Eight toothed plastic straps on each machine must swivel where they join the cuffs' metal shells, so that they lie flat on any limb. Each is held by a 4 mm rivet through the 2 mm shell. The strap is 2.5 mm thick and 18 wide, with a hole of 8.2 mm. The rivet has a 7 mm head, and its grip is 5.5 mm from head to the shell's far side.

I need the piece between rivet and strap. The rivet must be set hard without pinching the strap solid. A strap end pulls up to 145 N. Sweat and wiping are normal. That makes 800 pieces a year.

The rivet needs something solid to squeeze, and the strap something smooth to turn on. A flanged bush does both. Its body is 8 mm across and 2.7 long, to take the rivet's force through metal to the shell. A 0.8 mm flange makes up the 5.5 mm grip with body and shell.

The body is 0.2 mm longer than the strap is thick. A 2.5 mm body would leave no play: a strap 0.1 mm over size would be pinched and wouldn't swivel. Here such a strap still has 0.1 mm.

The strap bears on 8 x 2.5 mm, so 145 N gives 7 MPa. On the bare 4 mm rivet it would be twice that. The flange is 15 mm across and overlaps the strap's hole by 3.4 mm all round, since the 7 mm rivet head alone would pull through it.

It is turned and drilled from 6061 bar, with a 4.2 mm bore. A 0.3 mm chamfer on the body's end leads it into the strap's hole, and anodising stands up to sweat.

The model, in FreeCAD:

```python
"""Ladder bush."""

import FreeCAD as App
import Part
from FreeCAD import Vector

LADDER_T = 2.5
BUSH_D = 8
BUSH_FLANGE = (15, 0.8)
LADDER_PLAY = 0.2  # between strap and flange, so that the strap turns


def spun(*profile):
    """The half section (radius, height) of a round piece."""
    points = [Vector(x, 0, z) for x, z in profile]
    return Part.Face(Part.makePolygon(points + points[:1]))


length = LADDER_T  # the strap's outer face lies on z = 0

(d, t), r = BUSH_FLANGE, BUSH_D / 2
top = LADDER_PLAY + t
section = spun((2.1, -length), (r - 0.3, -length), (r, 0.3 - length), (r, LADDER_PLAY), (d / 2, LADDER_PLAY), (d / 2, top - 0.3), (d / 2 - 0.3, top), (2.1, top))
bush = section.revolve(Vector(0, 0, 0), Vector(0, 0, 1), 360)

result = bush
Part.show(result)
```
